A diamond crown, 250 mm outside, 4 mm wide and 7 mm high with 24 teeth on a 2 mm foot, needs a carrier that can be changed as a wheel; each grinder runs two, so 80 are made a year. With heights from the cutting face, the carrier bolts up to a spindle mount at 27 mm, which has a pilot of 179.96 mm reaching 5 mm down and six M8 clearance holes on 215 mm, and water jets strike outward at 16.5 mm from a boss 72 mm across. It turns at up to 6000 rpm in water and silicon slurry, the crown weighs up to 160 g, and grinding presses up on the teeth with 300 N.

The carrier's own mass loads it at speed, and it is lifted in and out by hand, so it is light: aluminium 6061-T6, turned from a ring blank, anodised against the water and balanced. A rim of 127 mm radius sees about 2700 × (628 × 0.127)² = 17 MPa.

The crown is bonded to a flat face, 7 mm above the cutting plane. At full speed it pulls outward with 0.16 × 628² × 0.123 = 7.8 kN, summed round the ring. A lip 2 mm high and 1.95 mm thick stands round its foot and takes this if the bond or the crown cracks. The crown's mass centre lies about 3.6 mm above the cutting plane, below the lip, so a loose crown bears on the lip's edge: 9.9 N/mm on a lever of 2 mm bends the root at about 31 MPa, far below the 240 MPa at which 6061-T6 yields. Only the bond keeps a broken piece from tipping out under the lip, so a wheel with a cracked crown is changed at once.

Inside, a cone widens from 180 to 200 mm toward the teeth. The jets strike it, and the spin drives the water down to the diamond. The 180 mm bore is ground to centre on the pilot, and the M8 threads stay blind, so no slurry gets in from below.

CAD program (CadQuery, mm):

```python
"""Wheel ring."""

import cadquery as cq

BOND_GAP = 0.05
WHEEL = 250
SEGMENT_HIGH = 7
WHEEL_BACK = 27
WHEEL_PILOT = 180


def make_wheel_ring():
    """The cone leads the water to the segments; the lip holds them against their own pull."""
    inner, lip, outer = WHEEL_PILOT / 2, WHEEL / 2 + BOND_GAP, WHEEL / 2 + 2
    profile = [
        (inner + 1, WHEEL_BACK),
        (inner, WHEEL_BACK - 1),
        (inner, 20),
        (inner + 10, SEGMENT_HIGH),
        (lip, SEGMENT_HIGH),
        (lip, SEGMENT_HIGH - 2),
        (outer - 0.5, SEGMENT_HIGH - 2),
        (outer, SEGMENT_HIGH - 1.5),
        (outer, WHEEL_BACK - 1),
        (outer - 1, WHEEL_BACK),
    ]
    ring = cq.Workplane("XZ").polyline(profile).close().revolve(360, (0, 0, 0), (0, 1, 0))

    # M8 tapped holes: the core, then the thread
    back = cq.Workplane("XY", origin=(0, 0, WHEEL_BACK))
    ring = ring.copyWorkplane(back).polarArray(215 / 2, 0, 360, 6).hole(6.8, 16.5)
    ring = ring.copyWorkplane(back).polarArray(215 / 2, 0, 360, 6).hole(8, 14)
    return ring


result = make_wheel_ring()
```
